Grinding dust must not get into the roll joint of a robot's forearm. The joint has a gap of 2 mm between two flat, machined aluminium faces, one fixed and one turning.

- The fixed face has a 96 mm bore with a 0.8 mm chamfer.
- A steel ring 92 mm across runs through the gap and turns with the other face.
- Both faces have a zero-mark notch that runs outward from a radius of 55.5 mm. A gauge blade must still drop into it.
- Motion is ±170° at up to 300°/s, in both directions all day.
- The drive gives 22 N·m, of which the load takes 16. The seal may use 1.5.
- Grease is already held in elsewhere, so this part only stops dust and spatter.
- One for each robot, 400 a year.

Only dust has to be stopped, and the gap varies a little from robot to robot. Felt suits that: it fills an uneven gap, holds oil, and chars locally where rubber would tear.

The ring is 2.5 mm thick, so the 2 mm gap squeezes it by a fifth. Its bore of 91 mm grips the 92 mm steel ring, so it turns with that and rubs on the fixed face only.

The outside is 104 mm, so its edge at 52 mm radius stays 3.5 mm inside the zero marks. On the fixed face it bears from the chamfer's edge at 97.6 mm outward, a band of 3.2 mm. That is narrow on purpose. With an assumed 0.1 MPa and friction of 0.2, the drag is 1,013 mm² × 0.1 × 0.2 × 50 mm = 1 N·m. The real value needs a test.

A laser cuts the ring from sheet, so there is no die to pay for.

The model, in OpenSCAD:

```openscad
// J4 face seal.

$fn = 192;

FELT = 2.5;
FELT_RING = 104;
J4_OUTPUT = 92;

eps = 0.01;

module rod(d, start, end, bore = 0) {
    translate([0, 0, start])
        difference() {
            cylinder(d = d, h = end - start);
            if (bore > 0)
                translate([0, 0, -eps])
                    cylinder(d = bore, h = end - start + 2 * eps);
        }
}

rod(FELT_RING, 0, FELT, bore = J4_OUTPUT - 1);
```
